This shell encloses the drive on the thigh half of a powered knee brace and carries its electronics, fan and supply socket. The knee axis is x = 0, the motor axis x = −131.5; levels run outward. A frame plate, top at 6.5, sends M3 screws up at (−22, 30.7), (−78, 43.8), (−53, −33.3), and 54.5 mm from the motor axis at 105, 180 and 255°. The motor's flange is 76 mm across. A metal drum, 122 mm outside and 119 inside, has its rim at 57. A circuit board sits at 71.9 on three M4 fixings on a 97 mm circle, the first at 37°. A separate knee lid begins at x = −80, level 37.6. A chain guard closes the inner side up to level 2.5; its rim, 2 mm thick and 29.9 mm from the knee axis, rises to 24.4 where the shin swings. The shin swings below level 37.6 from −128 to 73.5° about the knee. The fan is 30 × 30 × 10 mm, the socket needs a 16.2 mm hole, and warm air must escape. Hands lift the 2.4 kg brace by it. Forty a year.

One shell with a wall, a collar, posts, a grille and side openings would need a costly mould with several slides. At forty a year it is powder printed in PA12, with walls of 2.5 mm.

Bosses blended into the wall hold threaded inserts for the six frame screws, so lifting loads go straight to the plate. The roof has a 78 mm opening, 1 mm clear around the motor's flange.

A collar rises to just under the drum's rim. Its 118.4 mm spigot centres the drum with 0.3 mm of play, and a seat above takes a foam ring. Three posts, 10 mm thick and ribbed to the collar, carry board and drum.

The fan has a flat panel with a barred grille. Air leaves through 19 slots of 8 × 3 mm in the collar, about 420 mm² in all.

The wall is cut away where the shin swings. Its front end is a 30° ramp, which lifts a finger out of the way.

The part in CadQuery (millimetres):

```python
"""Thigh housing."""

import math
import cadquery as cq

CENTRES = 131.5  # drum axis to knee axis
DRUM_AT = (-CENTRES, 0)
PLATE_LOW = 2.5
PLATE_TOP = 6.5
HOUSING_TOP, WALL = 44, 2.5
DRUM_RIM, DRUM_FACE = 57, 85
PLAY = 0.3  # between printed pieces
CLEARANCE = {2.5: 2.9, 3: 3.4, 4: 4.5, 5: 5.5, 6: 6.6}


def polar(r, angle, about=(0, 0)):
    return about[0] + r * math.cos(math.radians(angle)), about[1] + r * math.sin(math.radians(angle))


def ring_of(d, count, start=0, about=(0, 0)):
    return [polar(d / 2, start + 360 * k / count, about) for k in range(count)]


DRUM_D, DRUM_SCREW_CIRCLE, DRUM_SCREW_START = 122, 97, 37
DRUM_T = 1.5
FRONT_WALL = (-3, 237, -200)
HOUSING_BACK = [FRONT_WALL, (-122, 9, 54), (*DRUM_AT, DRUM_D / 2), (-80, -55.2, -14.2), (-60, -3, 38), (-23.5, -39.3, -9.3)]
HOUSING_OUTLINE = [(22, -27, 7.5), (-7, -1, 37), *HOUSING_BACK, (-2, -14, 21)]
NOSE_R, NOSE_LIP, RIM_WALL = 30, 37.6, 2
SLOT_LOW = 24.4
NOSE_OPEN, RIM_OUTLINE = (-128, 73.5), [(0, 0, NOSE_R - 0.1), (-25, 0, 29.4)]
RAMP_FROM, RAMP_ANGLE = 31.6, 30  # the front wall ends in a ramp, which lifts a finger out of the link's way
SCOOP = [(-56, -37, -5), (-58, -48, 2), (-10, -45, 11), (-10, -25.7, 11), (-38, -35.9, 11)]
LEDGE_TO = -121
DISC_ROOM = 2 * NOSE_R + 0.8
COVER_FROM, TONGUE = -80, (1.1, 1.5)  # the knee cover parts from the housing beside the drum; its tongue's width and depth
MOTOR_OPENING = 78
HOUSING_SCREWS = [(-78, 43.8), (-53, -33.3), *(polar(54.5, a, DRUM_AT) for a in (105, 180, 255)), (-22, 30.7)]
HOUSING_BOSS_D = 10.5
HOUSING_BOSS_TOP = 18
STANDOFFS = ring_of(DRUM_SCREW_CIRCLE, 3, DRUM_SCREW_START, DRUM_AT)
STANDOFF_LENGTH, BOARD_T, POST_D = 10, 1.6, 10
COVER_LOW = DRUM_FACE - DRUM_T
BOARD_LOW = COVER_LOW - STANDOFF_LENGTH - BOARD_T
COLLAR_TOP = DRUM_RIM - 0.5
GASKET_LOW, GASKET_T, GASKET_SQUEEZE = DRUM_RIM + 1.5, 3, 1  # a square foam ring, squeezed across by the drum's bore
GASKET_BORE = DRUM_D - 2 * (DRUM_T + GASKET_T - GASKET_SQUEEZE)
SOCKET_AT, SOCKET_LEVEL, SOCKET_TURN, SOCKET_PANEL = (-100, 56), 24, 70, 3
SUPPLY_ANGLE, SENSOR_ANGLE, WAY_R, WAY_WIDTH = 62, -3, 50, 24  # where the leads rise into the drum
FAN_ANGLE, FAN_LEVEL, FAN_SEAT, FAN_WAY_ANGLE, GRILLE_BAR, GRILLE_PITCH = 217, 24, 55.5, 240, 1.4, 4
FAN_SIDE = 30
FAN_PITCH = 24
FAN_BORE = 27.6
FAN_SCREWS = [(x * FAN_PITCH / 2, y * FAN_PITCH / 2) for x in (-1, 1) for y in (-1, 1)]
OUTLET, OUTLET_LEVEL, OUTLET_STEP, OUTLET_ROWS = (8, 3), 49.5, 5, [(165, 8), (250, 5), (285, 6)]  # a row's first angle, and its number of slots


def tangents(circles):
    """The straight runs (start, end, heading) from each circle to the next."""
    runs = []
    for (x0, y0, r0), (x1, y1, r1) in zip(circles, circles[1:] + circles[:1]):
        heading = math.degrees(math.atan2(y1 - y0, x1 - x0) - math.asin((r1 - r0) / math.hypot(x1 - x0, y1 - y0)))
        runs.append((polar(r0, heading - 90, (x0, y0)), polar(r1, heading - 90, (x1, y1)), heading))
    return runs


def turn_on(circle, before, after):
    """Degrees through which a path turns on a circle between two runs."""
    return (after[2] - before[2]) % 360 if circle[2] > 0 else -((before[2] - after[2]) % 360)


def level(z):
    return cq.Workplane("XY", origin=(0, 0, z))


def facing(at, z, angle):
    """An upright workplane that looks out at an angle, with its x upwards."""
    return cq.Workplane(cq.Plane(origin=(*at, z), xDir=(0, 0, 1), normal=(*polar(1, angle), 0)))


def outline(circles, z0, z1, grow=0):
    """A slab bounded by arcs on the circles and their tangents."""
    circles = [(x, y, r + grow) for x, y, r in circles]
    runs = tangents(circles)
    path = level(z0).moveTo(*runs[-1][1])
    for k, circle in enumerate(circles):
        before, after = runs[k - 1], runs[k]
        middle = polar(circle[2], before[2] - 90 + turn_on(circle, before, after) / 2, circle)
        path = path.threePointArc(middle, after[0]).lineTo(*after[1])
    return path.close().extrude(z1 - z0)


def sector(r, start, end, z0, z1):
    return (
        level(z0)
        .lineTo(*polar(r, start))
        .threePointArc(polar(r, (start + end) / 2), polar(r, end))
        .close()
        .extrude(z1 - z0)
    )


def bosses(spots, d, z0, z1):
    return level(z0).pushPoints(spots).circle(d / 2).extrude(z1 - z0)


def housing_shell():
    """The outer skin that the thigh housing and the knee cover share."""
    return (
        outline(HOUSING_OUTLINE, PLATE_LOW, HOUSING_TOP)
        .faces(">Z").edges().fillet(1.5)
        .cut(outline(HOUSING_OUTLINE, PLATE_LOW, HOUSING_TOP - WALL, -WALL))
        .cut(sector(60, *NOSE_OPEN, PLATE_LOW, NOSE_LIP))  # the link swings here
    )


def cover_room(z0, z1):
    """All that lies ahead of the drum, with play for the knee cover."""
    return (
        level(z0)
        .moveTo(COVER_FROM - PLAY, 0)
        .rect(DRUM_D, DRUM_D, centered=(False, True))
        .extrude(z1 - z0)
        .cut(bosses([DRUM_AT], DRUM_D + 2, z0, z1))
    )


def scoop_wall(z0, z1):
    """The scoop behind the knee with its wall, up to the disc's room about the knee's axis."""
    return (
        outline(SCOOP, z0, z1, WALL)
        .intersect(outline(HOUSING_OUTLINE, z0, z1, -WALL / 2))
        .cut(bosses([(0, 0)], DISC_ROOM, z0, z1))
    )


ceiling = HOUSING_TOP - WALL
housing = housing_shell().cut(cover_room(NOSE_LIP, HOUSING_TOP))

# rebate for the cover's tongue
rebate_low = NOSE_LIP - TONGUE[1] - PLAY
housing = housing.cut(
    cover_room(rebate_low, NOSE_LIP).intersect(
        outline(HOUSING_OUTLINE, rebate_low, NOSE_LIP, TONGUE[0] + PLAY - WALL)
    )
)

ramp = (
    cq.Workplane("XY")
    .box(10, 20, NOSE_LIP, centered=False)
    .rotate((0, 0, 0), (0, 0, 1), -RAMP_ANGLE)
    .translate((RAMP_FROM, 0, 0))
    .rotate((0, 0, 0), (0, 0, 1), NOSE_OPEN[1])
)
housing = housing.cut(ramp)

scoop_low = SLOT_LOW - RIM_WALL
guard = scoop_wall(scoop_low, NOSE_LIP).intersect(
    sector(2 * NOSE_R + 10, -180, NOSE_OPEN[0], scoop_low, NOSE_LIP)
)
# the ledge runs on inside the guard's rim
ledge = (
    scoop_wall(scoop_low, SLOT_LOW)
    .intersect(sector(2 * NOSE_R, -180, LEDGE_TO, scoop_low, SLOT_LOW))
    .intersect(outline(RIM_OUTLINE, scoop_low, SLOT_LOW, -RIM_WALL - PLAY))
)
housing = housing.union(guard).union(ledge).cut(outline(SCOOP, SLOT_LOW, NOSE_LIP))

# flat panel for the fan, with its grille
fan_at = polar(FAN_SEAT, FAN_ANGLE, DRUM_AT)
panel = facing(fan_at, FAN_LEVEL, FAN_ANGLE)
backing = (
    cq.Workplane(cq.Plane(origin=(*fan_at, PLATE_TOP + 1), xDir=(*polar(1, FAN_ANGLE), 0), normal=(0, 0, 1)))
    .box(2 * WALL, 2 * FAN_SIDE, ceiling - PLATE_TOP - 1, centered=(False, True, False))
    .intersect(outline(HOUSING_OUTLINE, PLATE_TOP + 1, ceiling, -1))
)
grille = (
    panel.circle(FAN_BORE / 2).extrude(WALL)
    .cut(panel.rarray(1, GRILLE_PITCH, 1, 6).rect(FAN_SIDE, GRILLE_BAR).extrude(WALL))
)
housing = (
    housing.union(backing)
    .cut(panel.workplane(offset=WALL).box(FAN_SIDE + 1, 2 * FAN_SIDE, 2 * WALL, centered=(True, True, False)))
    .cut(grille)
    .cut(panel.pushPoints(FAN_SCREWS).circle(CLEARANCE[3] / 2).extrude(WALL))
)

socket = facing(SOCKET_AT, SOCKET_LEVEL, SOCKET_TURN)
housing = (
    housing.union(socket.circle(12).extrude(SOCKET_PANEL))
    .cut(socket.circle(11).extrude(-6))
    .cut(socket.circle(16.2 / 2).extrude(10, both=True))
)

housing = (
    housing
    .union(bosses([DRUM_AT], DRUM_D, ceiling, COLLAR_TOP))  # collar under the drum
    .union(bosses([DRUM_AT], DRUM_D - 2 * (DRUM_T + PLAY), COLLAR_TOP, GASKET_LOW))  # spigot for the drum, and the gasket's seat
    .union(bosses([DRUM_AT], GASKET_BORE, GASKET_LOW, GASKET_LOW + GASKET_T))
    .cut(bosses([DRUM_AT], DRUM_D - 2 * WALL, HOUSING_TOP, COLLAR_TOP - 2))
    .cut(bosses([DRUM_AT], GASKET_BORE - 4, HOUSING_TOP, GASKET_LOW + GASKET_T))
    .union(bosses(STANDOFFS, POST_D, HOUSING_TOP, BOARD_LOW))  # posts for the driver board and the drum
)
ribs = (
    cq.Workplane("XY", origin=(*DRUM_AT, HOUSING_TOP))
    .polarArray(DRUM_SCREW_CIRCLE / 2, DRUM_SCREW_START, 360, 3)
    .rect((DRUM_D - DRUM_SCREW_CIRCLE) / 2 - 1, 3, centered=(False, True))
    .extrude(COLLAR_TOP - HOUSING_TOP - 1)
)
housing = housing.union(ribs)

# screw bosses, blended into the wall
screw_bosses = (
    bosses(HOUSING_SCREWS, HOUSING_BOSS_D + 4, PLATE_TOP, HOUSING_BOSS_TOP)
    .intersect(outline(HOUSING_OUTLINE, PLATE_TOP, HOUSING_BOSS_TOP, -1))
    .cut(outline(HOUSING_OUTLINE, PLATE_TOP, HOUSING_BOSS_TOP, -6))
    .union(bosses(HOUSING_SCREWS, HOUSING_BOSS_D, PLATE_TOP, HOUSING_BOSS_TOP))
)
housing = (
    housing.union(screw_bosses)
    .cut(bosses(STANDOFFS, 5, BOARD_LOW - 8, BOARD_LOW))
    .cut(bosses(HOUSING_SCREWS, 4, PLATE_TOP, PLATE_TOP + 8))
    .cut(bosses([DRUM_AT], MOTOR_OPENING, ceiling, HOUSING_TOP))
)

# ways for the leads and their plugs
for a in (SUPPLY_ANGLE, SENSOR_ANGLE):
    way = cq.Workplane("XY", origin=(*polar(WAY_R, a, DRUM_AT), ceiling)).slot2D(WAY_WIDTH, 10, a + 90).extrude(WALL)
    housing = housing.cut(way)
housing = housing.cut(bosses([polar(WAY_R, FAN_WAY_ANGLE, DRUM_AT)], 8, ceiling, HOUSING_TOP))

outlets = [first + OUTLET_STEP * k for first, count in OUTLET_ROWS for k in range(count)]
for a in outlets:
    outlet = facing(polar(DRUM_D / 2, a, DRUM_AT), OUTLET_LEVEL, a).slot2D(*OUTLET).extrude(WALL + 1, both=True)
    housing = housing.cut(outlet)

result = housing
```
